Design the pressure cylinder of a 196 kN hand-pumped jack. Heights are from the base's floor, on which it stands.

The piston has a 60 mm cup seal, whose lip is at 6.2 mm with the jack closed. After 145 mm of travel the pressure must bleed off into the tank around the cylinder. The base offers a 70 mm smooth bore up to 8 mm and an M75 x 2 thread from 13 to 27 mm. A 7 mm pocket in the floor, 30.7 mm from the axis, holds a loose 6 mm valve ball that the cylinder must keep in. Oil holes in the base start 42.5 mm from the axis and must stay open. The top cap has an M68 x 2 thread from 161 to 172 mm and an inner face at 177 mm.

Oil pressure is 69 MPa, or 77 MPa at overload. We make 3,000 a year.

Hoop stress sets the material. At the root of the lower thread the outside is only 72.5 mm, and the bore sees 5.33 x 69 MPa = about 370 MPa, or 410 MPa at overload. S355 would yield, so the cylinder is turned from 42CrMo4 tube, 76.2 mm outside, and the 60 mm bore is honed for the cup.

The foot is a 69.94 mm pilot with a groove for an O-ring and back-up ring. It seals however lightly the cylinder is screwed home, and the base's close bore backs up its thin wall. The foot's rim covers half of the ball's pocket and cages the ball.

At 151.2 mm, where the cup's lip stands after 145 mm of travel, a 0.8 mm hole lets the oil out.

The neck for the cap's thread starts at 155 mm, above the pressure, and can therefore be thinner. The total length is 176 mm, 1 mm short of the cap's face.

CAD program (CadQuery, mm):

```python
"""Cylinder."""

from math import radians, tan
import cadquery as cq

STROKE = 145
SOCKET_THREAD = 75
PILOT_BORE = 70
GLAND_W = 4
POINT = tan(radians(31)) / 2  # length of a 118 degree drill point per mm of diameter
BORE, CYLINDER_D, CYLINDER_L, CAP_THREAD = 60, 76.2, 176, 68  # cap thread M68 x 2
PILOT_D, PILOT_L, PILOT_GROOVE = PILOT_BORE - 0.06, 11, (67, 2, 2 + GLAND_W)  # O-ring 66 x 2, which seals however lightly the cylinder is screwed home
CYLINDER_FOOT = [(PILOT_D - 1, 0), (PILOT_D, 0.5), (PILOT_D, PILOT_L), (SOCKET_THREAD - 3, PILOT_L), (SOCKET_THREAD, PILOT_L + 1.5), (SOCKET_THREAD, 34), (CYLINDER_D, 34)]
CYLINDER_NECK = [(CYLINDER_D, 155), (CAP_THREAD, 155), (CAP_THREAD, CYLINDER_L - 1.5), (CAP_THREAD - 3, CYLINDER_L)]
CYLINDER_MOUTH = [(BORE + 2, CYLINDER_L), (BORE, CYLINDER_L - 3)]
CUP_Z = 4.5
CUP_W = 7.3
CUP_H = 7
BYPASS = [(3, 4.5), (0.8, (CYLINDER_D - BORE) / 2 + 0.5)]  # diameter, depth; the pinhole's inner edge is rounded with a brush hone
BYPASS_Z = STROKE + CUP_Z + CUP_W - 0.8 * CUP_H


def turned(*sections):
    """A body of revolution about z from half sections of (diameter, height)."""
    points = [(d / 2, z) for section in sections for d, z in section]
    return cq.Workplane("XZ").polyline(points).close().revolve(360, (0, 0, 0), (0, 1, 0))


def groove(d, outer, start, end):
    return cq.Workplane("XY", origin=(0, 0, start)).circle(outer / 2 + 1).circle(d / 2).extrude(end - start)


def drill(at, d, depth):
    """A drill with its point, going in along -y."""
    return (
        cq.Workplane("XY", origin=at)
        .polyline([(0, 2), (d / 2, 2), (d / 2, -depth), (0, -depth - POINT * d)])
        .close()
        .revolve(360, (0, 0, 0), (0, 1, 0))
    )


cylinder = turned(CYLINDER_FOOT, CYLINDER_NECK, CYLINDER_MOUTH, [(BORE, 0)])
cylinder = cylinder.cut(groove(PILOT_GROOVE[0], CYLINDER_D, *PILOT_GROOVE[1:]))
for d, depth in BYPASS:
    cylinder = cylinder.cut(drill((0, CYLINDER_D / 2, BYPASS_Z), d, depth))

result = cylinder
```
